Task: a small pin that passes a spring's force to a swinging crank. Distances are from the crank's back face, going backward.

The crank is 4 mm thick, with a reamed 8 mm hole. Another part moves 1 mm in front of it, so nothing may stand out there.

Behind the crank, a saddle 6 mm thick, centred at 3.5 mm, hooks over the pin with a seat of 3 mm radius. A flat guide runs through the saddle's middle and has a slot 6 mm wide, in which the pin travels. The saddle must not slide off backward. A fixed plate stands at 12 mm.

The spring pushes on the saddle with 200 N at rest and 355 N at its peak, at every operation, while the saddle rocks on the pin. Greased. The yearly number is 6,000.

Saddle and guide rock and slide on this pin, so it is C45, hardened and tempered to 45 HRC after turning.

The front 4 mm is a seat ground to 8.03 mm and pressed into the crank, flush with its front face.

The neck is 5 mm thick, which leaves 1 mm of play in the guide's slot. At the crank's face it bends under 355 N × 3.5 mm = 1.24 N m, or 101 MPa in a 5 mm round. A 0.4 mm radius eases the step.

The neck reaches 9 mm back, 3 mm short of the fixed plate. A groove of 4 mm diameter near its end takes a standard clip, 0.3 mm behind the saddle.

The part in FreeCAD (millimetres):

```python
"""Crank pin. Z runs forward along its axis; the crank's back face lies at Z = -5."""

from math import sqrt

import FreeCAD as App
import Part
from FreeCAD import Vector

SLIP = 0.3  # gap between saddle and clip
GRIP = 0.03
LEAD, EDGE, ROOT = 0.5, 0.3, 0.4  # chamfer on a shaft's end, on a shoulder or a bore's mouth, and a shoulder's root radius
LEVER = 4  # thickness of the crank
PIN = 8
CRANK_PLANE = -5
STRUT_PLANE = -8.5
SADDLE = 6
PIN_NECK = 5
PIN_CLIP = (4, 9, 0.7)
PIN_CLIP_Z = STRUT_PLANE - SADDLE / 2 - SLIP - PIN_CLIP[2]


def groove_width(clip):
    return clip[2] + 0.05  # DIN 6799


start, end = PIN_CLIP_Z - 1.5, CRANK_PLANE + LEVER
small, large = PIN_NECK / 2, (PIN + GRIP) / 2
groove_radius = PIN_CLIP[0] / 2
groove_top = PIN_CLIP_Z + groove_width(PIN_CLIP)

# Half section as (radius, z), from the shoulder over the head and down to the neck
points = [Vector(r, 0, z) for r, z in [
    (small + ROOT, CRANK_PLANE),
    (large - EDGE, CRANK_PLANE),
    (large, CRANK_PLANE + EDGE),
    (large, end - LEAD),
    (large - LEAD, end),
    (0, end),
    (0, start),
    (small - LEAD, start),
    (small, start + LEAD),
    (small, PIN_CLIP_Z),
    (groove_radius, PIN_CLIP_Z),
    (groove_radius, groove_top),
    (small, groove_top),
    (small, CRANK_PLANE - ROOT),
]]
edges = [Part.LineSegment(a, b).toShape() for a, b in zip(points, points[1:])]

# Root radius between neck and shoulder
crown = Vector(small + ROOT - ROOT / sqrt(2), 0, CRANK_PLANE - ROOT + ROOT / sqrt(2))
edges.append(Part.Arc(points[-1], crown, points[0]).toShape())

profile = Part.Face(Part.Wire(edges))
result = profile.revolve(Vector(0, 0, 0), Vector(0, 0, 1), 360)
Part.show(result)
```
